- Needed: 50,000 covers a year for the encoder at the rear of a 40 mm servo motor.
- Datum: the rear shield's back face, on the motor's axis.
- Shield: a 37.06 spigot, 3 long, with a 1 mm O-ring in a 35.6 groove; M2 threads at (-16.7, 16.7), (16.7, -16.7) and at radius 20.7, 32° and 212°.
- Inside: encoder board, connector and wire loops, 30.5 across and up to 16.9 high. Over them goes a steel cup, 32 across and 8 deep, with a 4.2 centre hole, fixed in this part.
- Encoder socket: base 22.5 x 13, centred at x 6.3, 23 above the axis, 11.1 back, turned 14°; four 1.6 mm thread-forming screws on 18 x 9; gasket on an 11.6 x 9.4 centre line; seven wires pass below.
- A hex key must reach an M4 screw at (16.3, 16.3) from behind.
- About 95 °C inside; IP67.
- Room: 31 mm backward.

A skewed socket pad on a round cup would be slow to machine, but in a mould one slide from above forms the pad, its wire window and its screw holes. Glass-filled PBT stands the 95 °C and takes thread-forming screws.

- The cup has a 1.7 mm wall and tapers from 39.2 to 38.2 across, so it leaves the mould freely. It is gated in the middle of its end, in a 0.3 mm dimple that keeps the stub from standing proud.
- The 37.2 mouth squeezes the O-ring from 1.0 to 0.8 mm.
- Total length is 20.5 mm: the contents, 1.4 mm of clearance, the steel cup and the end wall.
- A 4 mm peg inside the end centres the steel cup.
- Two hollows in the cup's flanks make room for the screws at radius 20.7.
- The pad overhangs the M4 screw's line, so its underside is cut away to 19.5 above the axis. That leaves about 3.2 mm over the screw's axis for the key.
- Pilot holes are 1.3 across, lie outside the gasket and stop short of the cap's inside, so they cannot leak.

CAD program (build123d, mm):

```python
"""Encoder cap."""

import math
from build123d import *

FRAME = 40
CORNER_R = 1.8
HOUSING_L = 50
RELIEF, RELIEF_R = 12.8, 4  # corner reliefs behind the mounting holes: distance from the centre planes, root radius
RELIEF_EDGE_R = 0.6
LEAD_IN = 0.3
MOUTH_D = 37.2  # seal bores of housing and cap
MOUTH_LEAD_IN = 0.6
M2_MOULDED = 2.3
FORMING_PILOT = 1.3
SHIELD_T = 4
CORNER_SCREW = 16.7
EAR_R, EAR_ANGLE = 20.7, 32
CAP_PLATE_T, CAP_L = 4, 20.5
CAP_ROOT_D, CAP_END_D, CAP_EDGE_R = 39.2, 38.2, 0.8
CAP_WALL = 1.7
CAP_MOUTH_L = 3.3
SCALLOP_R, SCALLOP_ROOT, SCALLOP_END = 16, 18.7, 18  # hollows beside the ear screws: radius, and distance from the axis
SCALLOP_EDGE_R, CAP_PAD_FILLET = 3, 0.5
GATE_DIMPLE_D, GATE_DIMPLE, GATE_D = 3, 0.3, 1.5
SCREEN_PEG_D = 4
DRAFT = 1
SIGNAL_X, SIGNAL_Y, SIGNAL_Z, SIGNAL_SKEW = 6.3, 23, 65.1, 14
SIGNAL_BASE = (22.5, 13)
SIGNAL_BASE_R = 1
SIGNAL_SCREWS = (18, 9)
SIGNAL_INSERTS = 18
SIGNAL_WINDOW = (8.8, 6.6)
SIGNAL_HOLE = 3.8
OVERHANG_Y, OVERHANG_CHAMFER = 19.7, 2.6  # the pad clears the mounting screw's way
HALF = FRAME / 2
CAP_Z = HOUSING_L + SHIELD_T


def polar(r, angle):
    return (r * math.cos(math.radians(angle)), r * math.sin(math.radians(angle)))


def corners(size):
    return [(i * size[0] / 2, j * size[1] / 2) for i in (-1, 1) for j in (-1, 1)]


CAP_SCREWS = [(-CORNER_SCREW, CORNER_SCREW), (CORNER_SCREW, -CORNER_SCREW), polar(EAR_R, EAR_ANGLE), polar(EAR_R, EAR_ANGLE + 180)]
SKEW_X, SKEW_Z = polar(1, SIGNAL_SKEW)
SIGNAL_FACE = Plane(origin=(SIGNAL_X, SIGNAL_Y, SIGNAL_Z - CAP_Z), x_dir=(SKEW_X, 0, SKEW_Z), z_dir=(0, 1, 0))  # on the cap
UP = (Align.CENTER, Align.CENTER, Align.MIN)
DOWN = (Align.CENTER, Align.CENTER, Align.MAX)


def turned(points, rounds=()):
    """A solid of revolution about z through (radius, z) points; rounds are (point, radius) pairs."""
    with BuildPart() as solid:
        with BuildSketch(Plane.XZ) as profile:
            with BuildLine():
                Polyline(*points, close=True)
            make_face()
            for point, radius in rounds:
                fillet(profile.vertices().sort_by_distance((*point, 0))[0], radius)
        revolve(axis=Axis.Z)
    return solid.part


def body_outline(relief=RELIEF, root_r=RELIEF_R):
    """The body's square, relieved at the two corners that hold the mounting screws."""
    half = [(HALF, -HALF), (HALF, relief), (relief, relief), (relief, HALF)]
    radii = [CORNER_R, RELIEF_EDGE_R, root_r, RELIEF_EDGE_R]
    with BuildSketch() as outline:
        Polygon(*half, *[(-x, -y) for x, y in half], align=None)
        for side in (1, -1):
            for (x, y), radius in zip(half, radii):
                fillet(outline.vertices().sort_by_distance((side * x, side * y, 0))[0], radius)
    return outline.sketch


def end_plate(thickness, angle):
    """A plate of the body's outline, with draft."""
    with BuildPart() as plate:
        extrude(body_outline(), amount=thickness)
        draft(plate.faces().filter_by(lambda f: abs(f.normal_at().Z) < 0.5), Plane.XY, angle)
    return plate.part


def cup(inset):
    """The cap's round cup with its two scallops, inset from the outside."""
    end, root_r, end_r = CAP_L - inset, CAP_ROOT_D / 2 - inset, CAP_END_D / 2 - inset
    start = CAP_PLATE_T - 1
    with BuildPart() as solid:
        with Locations((0, 0, start)):
            Cone(root_r, end_r, end - start, align=UP)
        for angle in (EAR_ANGLE, EAR_ANGLE + 180):
            with Locations((*polar(SCALLOP_ROOT + SCALLOP_R, angle), start)):
                Cone(SCALLOP_R + inset, SCALLOP_R + inset + SCALLOP_ROOT - SCALLOP_END, end - start, align=UP, mode=Mode.SUBTRACT)
        fillet(solid.edges().filter_by(GeomType.BSPLINE), SCALLOP_EDGE_R - inset)
        fillet(solid.edges().group_by(Axis.Z)[-1], CAP_EDGE_R if not inset else 0.5)
    return solid.part


def overhang_notch():
    """Keeps the mounting screw's way free under the encoder socket's pad."""
    far = FRAME
    with BuildPart() as notch:
        with BuildSketch(Plane.XY.offset(CAP_PLATE_T)):
            Polygon((RELIEF + 0.2, 0), (far, 0), (far, OVERHANG_Y - 0.2), (RELIEF + OVERHANG_CHAMFER, OVERHANG_Y - 0.2), (RELIEF + 0.2, OVERHANG_Y - OVERHANG_CHAMFER), align=None)
        extrude(amount=CAP_L, taper=-DRAFT)
    return notch.part


def cap_pad():
    """The encoder socket's pad, with its blend into the cup's flank."""
    slope = (CAP_ROOT_D - CAP_END_D) / 2 / (CAP_L - CAP_PLATE_T + 1)
    with BuildPart() as pad:
        with BuildSketch(SIGNAL_FACE):
            RectangleRounded(*SIGNAL_BASE, SIGNAL_BASE_R)
        extrude(amount=-HALF, taper=-DRAFT)
        with Locations((0, 0, -CAP_L)):  # the flank, drawn on at both ends for the blend to run on
            Cone(CAP_END_D / 2 + 2 * CAP_L * slope, CAP_END_D / 2 - CAP_L * slope, 3 * CAP_L, align=UP, rotation=(0, 0, -90))
        fillet(pad.edges(Select.NEW), CAP_PAD_FILLET)
        with Locations((0, RELIEF, 1)):
            Box(FRAME, HALF, CAP_L, align=(Align.CENTER, Align.MIN, Align.MIN), mode=Mode.INTERSECT)
        with Locations((0, 0, CAP_L - CAP_EDGE_R)):  # the blend ends at the cup's rounded rim
            Cylinder(HALF, CAP_L, align=UP, mode=Mode.SUBTRACT)
    return pad.part


def cap_skin():
    with BuildPart() as pad:
        add(cap_pad())
        with BuildSketch(Plane(origin=(0, HALF - 0.5, 0), x_dir=(1, 0, 0), z_dir=(0, 1, 0))):  # web between pad and plate
            with Locations((5.5, -CAP_PLATE_T - 1.5)):
                Rectangle(13, 5)
        extrude(amount=-6, taper=-DRAFT)
        add(overhang_notch(), mode=Mode.SUBTRACT)
    with BuildPart() as skin:
        add(end_plate(CAP_PLATE_T, DRAFT))
        chamfer(skin.edges().group_by(Axis.Z)[0], 0.2)
        fillet(skin.edges().group_by(Axis.Z)[-1], 0.3)
        add(cup(0))
        add(pad.part)
        with Locations((0, 0, CAP_L)):
            Cone(GATE_DIMPLE_D / 2 - 0.2, GATE_DIMPLE_D / 2, GATE_DIMPLE, align=DOWN, mode=Mode.SUBTRACT)
            Cone(GATE_D / 2 + 0.1, GATE_D / 2, GATE_DIMPLE, align=DOWN)
    return skin.part


def cap_room():
    mouth = MOUTH_D / 2
    with BuildPart() as room:
        add(cup(CAP_WALL))
        add(turned([(0, 0), (mouth + LEAD_IN, 0), (mouth + 0.02, MOUTH_LEAD_IN), (mouth - 0.01, CAP_MOUTH_L), (0, CAP_MOUTH_L)]))
        with Locations((0, 0, CAP_L - CAP_WALL)):
            Cone(SCREEN_PEG_D / 2 - 0.2, SCREEN_PEG_D / 2, 0.8, align=DOWN, mode=Mode.SUBTRACT)
    return room.part


def cap_openings():
    """The harness's window, a pocket that cores out the pad, and its four pilot holes."""
    with BuildPart() as openings:
        with BuildSketch(SIGNAL_FACE):
            RectangleRounded(*SIGNAL_WINDOW, 1.2)
        extrude(amount=-10.5, taper=DRAFT)
        with BuildSketch(SIGNAL_FACE):
            with Locations((0.4 - SIGNAL_INSERTS / 2, 0)):
                RectangleRounded(2.8, 4.6, 0.6)
        extrude(amount=-3, taper=DRAFT)
        with Locations(*[SIGNAL_FACE.location * Pos(*p) for p in corners(SIGNAL_SCREWS)]):
            Cylinder(FORMING_PILOT / 2, SIGNAL_HOLE, align=DOWN)
    return openings.part


with BuildPart() as cap:
    add(cap_skin())
    add(cap_room(), mode=Mode.SUBTRACT)
    add(cap_openings(), mode=Mode.SUBTRACT)
    with Locations(*CAP_SCREWS):
        Cylinder(M2_MOULDED / 2, CAP_PLATE_T, align=UP, mode=Mode.SUBTRACT)

result = cap.part
```
